This blade cuts telephone and network cable against a ground anvil of 45 HRC. It rides on the outer face of a lever, with 0.75 mm to the head plate. From the head's centre pin, tool shut and y toward the nose, the anvil's face is at x = -1, and the edge must stand 0.05 mm off it, adjustable at assembly. An M2 screw holds the blade at (6.7, -14.5), and two 2.5 mm pegs at (11.8, -11.0) and (13.1, -26.0) can back it. A fixed key fills the slot down to y = -8.2, and a round-cable notch of 6.2 mm diameter at y = -28.3 must stay free of the edge. The cut face has to be square on the front side. The hand can put about 800 N on the edge. With the screw out, the blade should slide off toward the handles for replacement. One per tool, 50,000 a year.

An edge that lands on steel must be harder than what it lands on, so I choose O1 tool steel, hardened well above the anvil's 45 HRC. The anvil then takes the marks. The blade is 0.5 mm thick, blanked, hardened and bevelled from one face at 25°, with the flat face to the front for a square cut.

The edge runs from y = -11 to -23.5. That clears the key by 2.8 mm at the top and the round notch by 1.7 mm at the bottom.

The back is a 5° wedge against the two pegs, which take the thrust instead of the small screw. A slot 2.2 mm wide lets the blade slide 0.8 mm either way, and 0.8 × tan 5° moves the edge by 0.07 mm. So shallow a wedge does not slip back under load. It also widens toward the handles, so the blade draws off that way once the screw is out.

The model, in FreeCAD:

```python
"""Cutter blade."""

from math import cos, radians, tan

import FreeCAD as App
import Part
from FreeCAD import Vector

CUT_X = -1
BLADE_T, BEVEL, BLADE_Y, HEEL_Y, CUTTER_Y = 0.5, 25, (-9, -32.5), -28.5, (-11, -23.5)
CUT_GAP = 0.05  # cutter to anvil with the tool just shut; a harder squeeze springs the levers and presses the edge home
BLADE_SCREW_AT = (6.7, -14.5)
BLADE_HOLE = 2.2
BLADE_BACK, BLADE_TAPER, BLADE_TRAVEL = 4.1, 5, 1.6  # the back, from the screw, is a self-locking wedge: sliding the blade along it sets the gap


def back_x(y):
    return BLADE_SCREW_AT[0] + BLADE_BACK / cos(radians(BLADE_TAPER)) + (BLADE_SCREW_AT[1] - y) * tan(radians(BLADE_TAPER))


def upright_edges(shape, points):
    """Edges along Z, centred on z = 0, at the given (x, y) points."""
    return [e for e in shape.Edges if any(e.CenterOfMass.distanceToPoint(Vector(x, y, 0)) < 1e-4 for x, y in points)]


edge, (top, end) = CUT_X + CUT_GAP, CUTTER_Y
flat, bevel = BLADE_T / 2, BLADE_T / tan(radians(BEVEL))

back = [(back_x(y), y) for y in (BLADE_Y[0], HEEL_Y)]
outline = [(edge, top), *back, (5, end), (edge, end), (edge, top)]
blade = Part.Face(Part.makePolygon([Vector(x, y, -flat) for x, y in outline])).extrude(Vector(0, 0, BLADE_T))
blade = blade.makeFillet(0.6, upright_edges(blade, back))
blade = blade.makeFillet(0.8, upright_edges(blade, [(5, end)]))

# Screw slot, along the tapered back
r, half = BLADE_HOLE / 2, BLADE_TRAVEL / 2
a, b = Vector(-half, -r, -BLADE_T), Vector(half, -r, -BLADE_T)
c, d = Vector(half, r, -BLADE_T), Vector(-half, r, -BLADE_T)
slot_wire = Part.Wire([
    Part.LineSegment(a, b).toShape(),
    Part.Arc(b, Vector(half + r, 0, -BLADE_T), c).toShape(),
    Part.LineSegment(c, d).toShape(),
    Part.Arc(d, Vector(-half - r, 0, -BLADE_T), a).toShape(),
])
slot = Part.Face(slot_wire).extrude(Vector(0, 0, 2 * BLADE_T))
slot.Placement = App.Placement(Vector(*BLADE_SCREW_AT, 0), App.Rotation(Vector(0, 0, 1), 90 + BLADE_TAPER))

# Cutting bevel
bevel_outline = [(edge, flat), (edge, -flat), (edge + bevel, -flat), (edge, flat)]
edge_bevel = Part.Face(Part.makePolygon([Vector(x, end - 1, z) for x, z in bevel_outline])).extrude(Vector(0, 1 - end, 0))

result = blade.cut(slot).cut(edge_bevel)
Part.show(result)
```
